- Underside of a travelling head; interchangeable antennas are fixed to it by hand, each in one orientation only.
- Datum: centre of the carriage above, which holds this plate with two M5 screws, 25 to left and right.
- The head's outline: 150 ahead, 65 behind, 80 to each side, corners of radius 14.
- Covers of 3 mm sheet stand on the plate, 2 inside that outline.
- Antenna holder: a flange from 40 ahead to 60 behind and 36 to each side, flat against the underside, with holes for a 4 mm pin (50 behind, 24 right) and a 6 mm pin (30 ahead, 24 left).
- Two clamp jaws, 24 wide, 6 ahead and 44 to each side, slide 9 outward and must not twist; each bears on this plate with a heel as wide as the jaw, 52 to 58 from the middle when clamped; M4 thumb screws.
- A laser looks down 40 behind, 50 right. A coaxial lead passes 40 behind, 66 left.
- Holder and antenna weigh 0.5 kg. The head should balance over the carriage. No metal.

The head reaches much further forward than back, so a solid plate would hang nose-down. I mill a pocket 16 deep into the front part, from above. It removes about 230 g, centred 91 ahead of the carriage, and leaves a 4 mm skin.

The rest stays 20 thick, because pins and threads need depth: the pins sit 11 deep, and the thumb screws' threads run 14 deep. ABS plate, milled on both sides and painted, is light and free of metal.

The carriage screws lie under the holder's flange, so they are countersunk flush. The two pins differ in size and stand 93 apart, which fixes the holder's angle and its one orientation.

Each jaw's heel runs in a groove 3 deep and 24.3 wide, which keeps it square. A groove 3.5 wide and 3 deep round the top locates the covers without screws. The laser gets a 20 mm hole, the lead one of 11.

The part in build123d (millimetres):

```python
"""Head bottom."""

from build123d import *

UP = (0, 0, 1)
DOWN = (0, 0, -1)
SIDES = (1, -1)  # left, right
PITCH = {2.5: 0.45, 3: 0.5, 4: 0.7, 5: 0.8, 6: 1.0, 8: 1.0, 10: 1.5}  # M8 has the fine pitch
CLEAR = {2.5: 2.9, 3: 3.4, 4: 4.5, 5: 5.5, 6: 6.6, 10: 11}
SINK = 2.24  # head of ISO 10642, in diameters
LEAD_IN = 0.5
BOND = 0.05  # play of a pin that is glued in
BOX_X = (-150, 65)
BOX_W = 160
BOX_R = 14
BOX_PLATE = 20
BOX_BEVEL = 1.5
CASE_T = 3
CASE_INSET = 2
CASE_SUNK = 3
BOX_POCKET, BOX_POCKET_X = 16, (-22, -42)  # the pocket's depth, and its rear edge in the head's top plate and in this one
CARRIAGE_SCREW_Y = 25
ANTENNA_X = 40
ANTENNA_Y = -50
SIGHT_D = 20
COAX_Y = 66
CABLE_HOLE = 11
DOWELS = {4: (50, -24), 6: (-30, 24)}
DOWEL_SUNK = 11
JAW_X = -6
JAW_Y = 44
JAW_L = 28
JAW_W = 24
JAW_HEEL = 6
JAW_SUNK = 3
JAW_SLIDE = 9


def at(point, out=UP, along=None):
    """A place on a face whose outward normal is out."""
    return Plane(point, x_dir=along, z_dir=out).location


def window(x, y, r, mode=Mode.ADD):
    """A rounded rectangle between limits, in a sketch."""
    with Locations((sum(x) / 2, sum(y) / 2)):
        RectangleRounded(abs(x[1] - x[0]), abs(y[1] - y[0]), r, mode=mode)


def both(v):
    return -v, v


SUNK = (Align.CENTER, Align.CENTER, Align.MAX)


def drill(points, out, d, depth):
    with Locations(*[at(p, out) for p in points]):
        Cylinder(d / 2, depth, align=SUNK, mode=Mode.SUBTRACT)


def cone(points, out, d, top):
    with Locations(*[at(p, out) for p in points]):
        Cone(d / 2, top / 2, (top - d) / 2, align=SUNK, mode=Mode.SUBTRACT)


def seat(points, out, d, depth):
    """A reamed or bored hole with its lead-in."""
    drill(points, out, d, depth)
    cone(points, out, d, d + 2 * LEAD_IN)


def tap(points, out, d, depth):
    """A blind thread; its core hole runs three pitches further."""
    drill(points, out, d, depth)
    drill(points, out, round(d - PITCH[d], 2), depth + 3 * PITCH[d])


def countersink(points, out, d, depth):
    drill(points, out, CLEAR[d], depth)
    cone(points, out, CLEAR[d], SINK * d)


def case_plan(inset, mode=Mode.ADD):
    window((BOX_X[0] + inset, BOX_X[1] - inset), both(BOX_W / 2 - inset), BOX_R - inset, mode)


def head_plate(pocket_x):
    """The bottom plate's shape: z = 0 is its inner face, which is hollow up to pocket_x."""
    with BuildPart() as plate:
        with BuildSketch():
            case_plan(0)
        extrude(amount=-BOX_PLATE)
        chamfer(plate.edges().group_by(Axis.Z)[0], BOX_BEVEL)
        with BuildSketch():  # groove for the covers
            case_plan(CASE_INSET - 0.25)
            case_plan(CASE_INSET + CASE_T + 0.25, Mode.SUBTRACT)
        extrude(amount=-CASE_SUNK, mode=Mode.SUBTRACT)
        with BuildSketch():
            window((BOX_X[0] + 10, pocket_x), both(BOX_W / 2 - 10), 7)
        extrude(amount=-BOX_POCKET, mode=Mode.SUBTRACT)
        countersink([(0, s * CARRIAGE_SCREW_Y, -BOX_PLATE) for s in SIDES], DOWN, 5, BOX_PLATE)
    return plate.part


JAW_SCREWS = [(JAW_X, s * JAW_Y) for s in SIDES]

heel = JAW_Y + JAW_L / 2
with BuildPart() as plate:
    add(head_plate(BOX_POCKET_X[1]))
    for y, d in ((ANTENNA_Y, SIGHT_D), (COAX_Y, CABLE_HOLE)):
        drill([(ANTENNA_X, y, 0)], UP, d, BOX_PLATE)
    for d, (x, y) in DOWELS.items():
        seat([(x, y, -BOX_PLATE)], DOWN, d + BOND, DOWEL_SUNK + 1)
    with BuildSketch(Plane.XY.offset(-BOX_PLATE)):  # the jaws' heels slide in these grooves, which keep them square
        for s in SIDES:
            window((JAW_X - JAW_W / 2 - 0.15, JAW_X + JAW_W / 2 + 0.15), (s * (heel - JAW_HEEL - 3), s * (heel + JAW_SLIDE + 3)), 3)
    extrude(amount=JAW_SUNK, mode=Mode.SUBTRACT)
    tap([(x, y, -BOX_PLATE) for x, y in JAW_SCREWS], DOWN, 4, 14)

result = plate.part
```
